This shaft carries the cam of a cabinet latch: it slides 6 mm and turns 90°, driven by a 3 mm cross pin, 14 long, that must stay fixed in it. With the pin as zero and rearward positive, it runs in a rotating sleeve of 7.1 bore from −2.9 to 9.1, then in a fixed bore of 10 from 9.1 to 19.4. A spring 5.4 across pushes on its front end at −2.6. The cam has an 8 mm square hole with two sides along the pin, is 4 thick, seats at 22.4 when latched, and is clamped by an M6 × 10 flanged screw. The door's gasket pulls the cam rearward with 300 N, 30 mm off the axis. It is greased and on the dry side of the seal. Make 20,000 a year, with nothing ground.

The load is 300 N with 300 × 30 = 9 N m of tilt. A round part with one cross hole is bar work: free-cutting steel 11SMnPb30, turned, zinc plated.

The rear is 9.85 for the 10 mm bore and the stem 6.95 for the 7.1 bore. That play lets the stem touch and share the tilt. Supported at the stem's tip and the bore's rear end, 22 apart, the reaction is 409 N. Twelve millimetres along, at the step, that gives 4.9 N m and 150 MPa. The section around the M6 thread sees about 110.

The step lies 0.3 behind the rotating sleeve's end when latched, so the two don't touch. An 8 mm square is milled on the end, 3.8 long, shorter than the cam, so the screw clamps the cam and not the shaft. The thread is 11.5 deep in a 13.5 drilling. The cross hole is reamed 0.02 under the pin for a press fit.

The model, in OpenSCAD:

```openscad
// Shaft. Z runs rearward, with the pin's axis at 22.6: take 22.6 off each Z for the brief's places.

$fn = 96;
eps = 0.01;

BREAK = 0.3;
PIN_D = 3;
PRESS = -0.02;
LEVER_W = 24;
FOLLOWER_Z = 22.6;
SHAFT_FRONT = 20;
STEM_D = 6.95;
STEM_END = 32;
SQUARE = 8;  // the trade's 8 mm square for the cam
SQUARE_D = 10;
SHAFT_D = SQUARE_D - 0.15;  // play enough for the stem to share the cam's tilting load
CAM_SEAT = 45;
SHAFT_END = 48.8;
CAM_SCREW_D = 6;
CAM_TAP_DRILL = 5;
CAM_TAP_DEPTH = 11.5;
CAM_DRILL_DEPTH = 13.5;

function slope(length, angle) = length * tan(angle);

// A solid of revolution about Z from [diameter, z] corners.
module turned(profile) {
    rotate_extrude()
        polygon([for (p = profile) [p[0] / 2, p[1]]]);
}

// A blind hole from the rear, with the drill's point.
module drilled(d, mouth, depth) {
    turned([
        [0, mouth + eps], [0, mouth - depth - slope(d / 2, 31)],
        [d, mouth - depth], [d, mouth + eps]
    ]);
}

module cross_hole(d, y, z) {
    translate([0, y, z])
        rotate([0, 90, 0])
            cylinder(d = d, h = 2 * LEVER_W, center = true);
}

module shaft() {
    difference() {
        turned([
            [0, SHAFT_FRONT], [STEM_D - 2 * BREAK, SHAFT_FRONT],
            [STEM_D, SHAFT_FRONT + BREAK], [STEM_D, STEM_END], [SHAFT_D, STEM_END],
            [SHAFT_D, SHAFT_END - BREAK], [SHAFT_D - 2 * BREAK, SHAFT_END], [0, SHAFT_END]
        ]);

        // takes a standard cam with an 8 mm square hole, 4 thick; shorter, so that the M6 screw clamps it
        translate([0, 0, CAM_SEAT])
            linear_extrude(SHAFT_END - CAM_SEAT + eps)
                difference() {
                    circle(r = SHAFT_D);
                    square(SQUARE, center = true);
                }

        drilled(CAM_TAP_DRILL, SHAFT_END, CAM_DRILL_DEPTH);
        translate([0, 0, SHAFT_END - CAM_TAP_DEPTH])
            cylinder(d = CAM_SCREW_D, h = CAM_TAP_DEPTH + eps);

        cross_hole(PIN_D + PRESS, 0, FOLLOWER_Z);
    }
}

shaft();
```
